The encoder at the back of a servo motor needs a watertight cup that also carries its signal receptacle. Take the motor's rear face as zero.

Inside are the encoder's round body, 74 across and 4 high, which centres the cup; a board of 59 diameter at 21.5; and signal wires that loop back to 32.5. An O-ring of 74 × 1.5 lies round the body on the rear face.

The face has tapped M3 holes at x ±41, y ±28.5. The receptacle points up, square to the motor's axis, with its own axis at 25.5. It has a 22 square flange, a body for a 13 mm hole, M2.5 screws on a 16.5 square and a flat gasket.

The cup may reach 55 back. Expect coolant spray, and 100 °C inside. Yearly need: 10,000.

A thin closed cup in thousands is a job for pressure die casting, here in A380. A side core forms the receptacle's hole, which is then drilled to size.

The cup is 82 mm across and 36.5 mm long with a 3 mm end. That leaves 33.5 mm inside, 1 mm more than the wires need. The rim is bored to 74 mm to centre on the encoder's body. A corner groove 1.2 mm deep in the same cut squeezes the 1.5 mm O-ring by a fifth.

On top the wall thickens to a flat pad 40 mm over the axis. The M2.5 holes go about 6 mm deep and leave some 1.5 mm of metal under them, so no screw opens a way for water.

The M3 screws pass through four lugs, 12.5 mm high, which merge into the cup's side. Outside walls have 1.5° of draft, and the pad 1° before it is milled flat.

The model, in CadQuery:

```python
"""Encoder cover."""

import math
import cadquery as cq

STOCK = 0.5  # left on pressure die castings where they are machined
DRAFT = 1.5  # outside walls and hollow
PITCH = {2.5: 0.45, 3: 0.5, 4: 0.7, 5: 0.8, 8: 1.25}  # ISO 261 coarse threads
CLEAR = {2.5: 2.9, 3: 3.4, 4: 4.5, 5: 5.5, 8: 9}  # ISO 273 medium holes
FRAME_Z, FRAME_L = 20, 98
REAR_Z = FRAME_Z + FRAME_L
REAR_L = 29
BACK_Z = REAR_Z + REAR_L
FACE_GROOVE_W = 2.1
FACE_GROOVE_DEPTH = 1.2
COVER_D, COVER_L, COVER_EDGE_R = 82, 36.5, 1.5
COVER_SCREW = 3
COVER_SCREW_AT = (41, 28.5)
COVER_LUG_D = 9
COVER_LUG_H = 12.5
COVER_PAD_W, COVER_PAD_Y = 23, 40
COVER_END, COVER_PAD_IN = 3, 32
SIGNAL_Z = 172.5
SIGNAL_HOLES = 16.5
SIGNAL_SCREW = 2.5
SIGNAL_THREAD = 4.8
SIGNAL_HOLE = 13
BASE_D = 74
BASE_T = 4


def corners(x, y):
    return [(x, y), (-x, y), (-x, -y), (x, -y)]


def lean(height, angle):
    return height * math.tan(math.radians(angle))


COVER_HOLES = corners(*COVER_SCREW_AT)
SIGNAL_SCREWS = corners(SIGNAL_HOLES / 2, SIGNAL_HOLES / 2)


def section(points):
    """Half section about Z through (r, z)."""
    return cq.Workplane("XZ").polyline(points).close()


def drill_depth(d, thread):
    """Depth of the tap drill's full diameter under a thread of that length."""
    return thread + 2 * PITCH[d]


def tap_drill(d):
    return round(d - PITCH[d], 1 if d > 3 else 2)


def tapped(d, thread):
    """A blind tapped hole down from z = 0, with the drill's point."""
    r, depth = tap_drill(d) / 2, drill_depth(d, thread)
    return section(
        [(0, 0), (d / 2, 0), (d / 2, -thread), (r, -thread), (r, -depth), (0, -depth - lean(r, 20))]
    ).revolve(360, (0, 0, 0), (0, 1, 0))


COVER_BORE_LINE = [
    (0, 0),
    (BASE_D / 2 + FACE_GROOVE_W, 0),
    (BASE_D / 2 + FACE_GROOVE_W, FACE_GROOVE_DEPTH),
    (BASE_D / 2 + 0.3, FACE_GROOVE_DEPTH),
    (BASE_D / 2, FACE_GROOVE_DEPTH + 0.3),
    (BASE_D / 2, BASE_T + 1),
    (0, BASE_T + 1),
]
COVER_PAD = cq.Plane(origin=(0, COVER_PAD_Y, SIGNAL_Z - BACK_Z), xDir=(-1, 0, 0), normal=(0, 1, 0))


def cover_casting():
    """The encoder's cup as it leaves the die; z = 0 is its rim."""
    r, room, inside = COVER_D / 2, BASE_D / 2 - 0.3, COVER_L - COVER_END
    body = (
        section([(0, -STOCK), (r, -STOCK), (r - lean(COVER_L, DRAFT), COVER_L), (0, COVER_L)])
        .revolve(360, (0, 0, 0), (0, 1, 0))
        .edges(">Z")
        .fillet(COVER_EDGE_R)
    )

    pad = cq.Sketch().rect(COVER_PAD_W + 1.2, 10).vertices().fillet(1.5)
    body = body.union(
        cq.Workplane("XY", origin=(0, COVER_PAD_Y + 1.2 - 5, -STOCK))
        .placeSketch(pad)
        .extrude(COVER_L + STOCK, taper=1)
    )

    lug_d = COVER_LUG_D + 0.6
    for x, y in COVER_HOLES:
        body = body.union(
            cq.Workplane("XY", origin=(0.88 * x, 0.88 * y, -STOCK))
            .slot2D(2 * 0.12 * math.hypot(x, y) + lug_d, lug_d, math.degrees(math.atan2(y, x)))
            .extrude(COVER_LUG_H + STOCK, taper=DRAFT)
        )

    hollow = (  # thicker under the receptacle
        cq.Sketch()
        .circle(room)
        .push([(0, COVER_PAD_IN + 0.9 + 5)])
        .rect(COVER_D, 10, mode="s")
        .reset()
        .vertices(">Y")
        .fillet(5)
    )
    body = body.cut(
        cq.Workplane("XY", origin=(0, 0, -STOCK))
        .placeSketch(hollow)
        .extrude(inside + STOCK, taper=DRAFT)
    )
    return body.edges(
        cq.selectors.BoxSelector((-r, -r, inside - 0.01), (r, r, inside + 0.01))
    ).fillet(1)


def make_encoder_cover():
    size = 2 * COVER_D
    machined = cq.Workplane("XY", origin=(0, COVER_PAD_Y - size / 2, 0)).box(
        size, size, size, centered=(True, True, False)
    )
    bore = section(COVER_BORE_LINE).revolve(360, (0, 0, 0), (0, 1, 0))
    screw_holes = (
        cq.Workplane("XY", origin=(0, 0, -1))
        .pushPoints(COVER_HOLES)
        .circle(CLEAR[COVER_SCREW] / 2)
        .extrude(COVER_L + 2)
    )
    signal_hole = (
        cq.Workplane(COVER_PAD)
        .circle(SIGNAL_HOLE / 2)
        .extrude(-(COVER_PAD_Y - COVER_PAD_IN + 2))
    )
    thread = tapped(SIGNAL_SCREW, SIGNAL_THREAD).val()
    signal_threads = (
        cq.Workplane(COVER_PAD)
        .pushPoints(SIGNAL_SCREWS)
        .eachpoint(lambda loc: thread.moved(loc), True)
    )
    return (
        cover_casting()
        .intersect(machined)
        .cut(bore)
        .cut(screw_holes)
        .cut(signal_hole)
        .cut(signal_threads)
    )


result = make_encoder_cover()
```
